Inside a drone motor that runs wet at up to 13,000 rpm, two ball bearings share a 4.99 mm shaft, and an M3 screw in the shaft's end clamps their inner rings with up to 1,500 N; something must carry that force from ring to ring so that none of it reaches the balls. The rings' facing sides are to stand 10 mm apart, each ring measures 5 mm inside and 6.9 mm outside with a rubber seal beyond it, and the still tube around them has a 9.6 mm bore. The yearly need is 800.

This is a plain sleeve, and its length matters most: 10 mm, with both ends faced square, so that the screw clamps the two rings and the sleeve into one stack.

The outside is 6.8 mm. That stays just within the 6.9 mm rings, so the turning sleeve never touches the seals, and it leaves 1.4 mm to the tube. The bore is 5.1 mm, which slides over the shaft by hand and leaves the bearings to centre the shaft.

The wall that remains has 15.9 mm² of section, so 1,500 N makes 94 MPa. Cold-drawn 303 stainless takes 400 MPa and stands the water that gets into the motor. It is turned and drilled from bar, then passivated.

The model, in CadQuery:

```python
"""Bearing spacer."""

import cadquery as cq

TUBE_TOP = 23.5
BEARING_W = 5
LOWER_BEARING_Z = 3.5
SPACER_BORE, SPACER_L = 5.1, TUBE_TOP - LOWER_BEARING_Z - 2 * BEARING_W
COLLAR_D = 6.8

bore_d = SPACER_BORE
outside = COLLAR_D
thickness = SPACER_L

washer = cq.Workplane("XY").circle(outside / 2).circle(bore_d / 2).extrude(thickness)

result = washer
```
